In a glass sorter, a frame with driven rollers rises 50 mm to lift a sheet. It slides on two upright guides, and each guide's carriage needs a fixed support.

- The support stands on a steel box-section bed, 200 mm across, with 6 mm walls. Datum: the bed's top face and its centreline.
- The carriage is 48 mm wide and 84 mm long, with four M6 threads on a 35 mm square. Their centre is 186 mm above the bed.
- The carriage's mounting face stands square to the bed, 4 mm behind the centreline. The carriage lies behind it; screws come from the front.
- Load at the carriage: 200 N square to the face, 40 N m tipping it forward or back, 450 N sideways.
- The carriage may give way by 0.5 mm at most.
- Room: 160 mm wide, 235 mm high.
- Both carriages must line up.
- 40 a year.

The 0.5 mm limit settles this part, not its strength. A flat upright plate in S235, welded to the bed, is the simplest thing that reaches the carriage.

With a mean width of 110 mm up to the carriage and 16 mm of thickness, I = 37,547 mm⁴. The 200 N bends it 0.05 mm and the 40 N m adds 0.09 mm, so 0.14 mm for the plate alone. A 12 mm plate would bend 0.34 mm.

The bed's top wall gives as well. The plate's foot puts 200 N × 186 mm + 40 N m = 77.2 N m into the middle of it. Counting only the 140 mm strip under the plate, held by side walls 188 mm apart, I = 2,520 mm⁴ and the foot turns by ML/16EI = 0.0017 rad, which moves the carriage another 0.32 mm. That makes 0.46 mm in all, within the limit. With a 12 mm plate it would be 0.66 mm, a miss by 0.16 mm, so the plate is 16 mm thick. Its screws are M6 x 25 on 1.6 mm washers, and reach 7.4 mm into the carriage, less any shims.

The plate tapers from 140 mm at the weld, where the moment is greatest, to 70 mm at the top, which still covers the 48 mm carriage. It is 221 mm high, within the 235 mm allowed. The sideways force acts in the plate's own plane and hardly matters.

The outline is laser-cut. The four 6.6 mm holes are drilled after welding, both brackets in one jig, because welding heat would pull ready-made holes out of line. The heat tilts the plates too, so shims between plate and carriage bring the two carriages into line.

CAD program (build123d, mm):

```python
"""Guide bracket. The front faces -y. y = 0 is the carriage's mounting face, 4 behind the bed's centreline; z = 0 lies 487 above the bed's top face."""

from build123d import *

PLATE_T = 16  # the bed's top wall gives too, so 12 would be too limber
CLEAR = {4: 4.5, 5: 5.5, 6: 6.6, 8: 9, 10: 11, 12: 13.5, 20: 22}
BED_TOP = -487
LIFT_CARRIAGE_S = -301
LIFT_SCREWS = 35
AHEAD = (0, -1, 0)


def square(across, along=None):
    return [(a * across / 2, b * (along or across) / 2) for a in (-1, 1) for b in (-1, 1)]


def outline(points, corner=0):
    turning = sum(a[0] * b[1] - a[1] * b[0] for a, b in zip(points, points[1:] + points[:1]))
    with BuildSketch() as s:
        Polygon(*(points if turning > 0 else points[::-1]), align=None)
        if corner:
            fillet(s.vertices(), corner)
    return s.sketch


def holes(points, into, d, depth):
    with Locations(*[Plane(p, z_dir=-Vector(into)).location for p in points]):
        Hole(d / 2, depth)


with BuildPart() as p:
    extrude(Plane.XZ * outline([(-70, BED_TOP), (70, BED_TOP), (35, LIFT_CARRIAGE_S + 35), (-35, LIFT_CARRIAGE_S + 35)]), amount=PLATE_T)
    holes([(x, 0, LIFT_CARRIAGE_S + s) for x, s in square(LIFT_SCREWS)], AHEAD, CLEAR[6], PLATE_T)

result = p.part
```
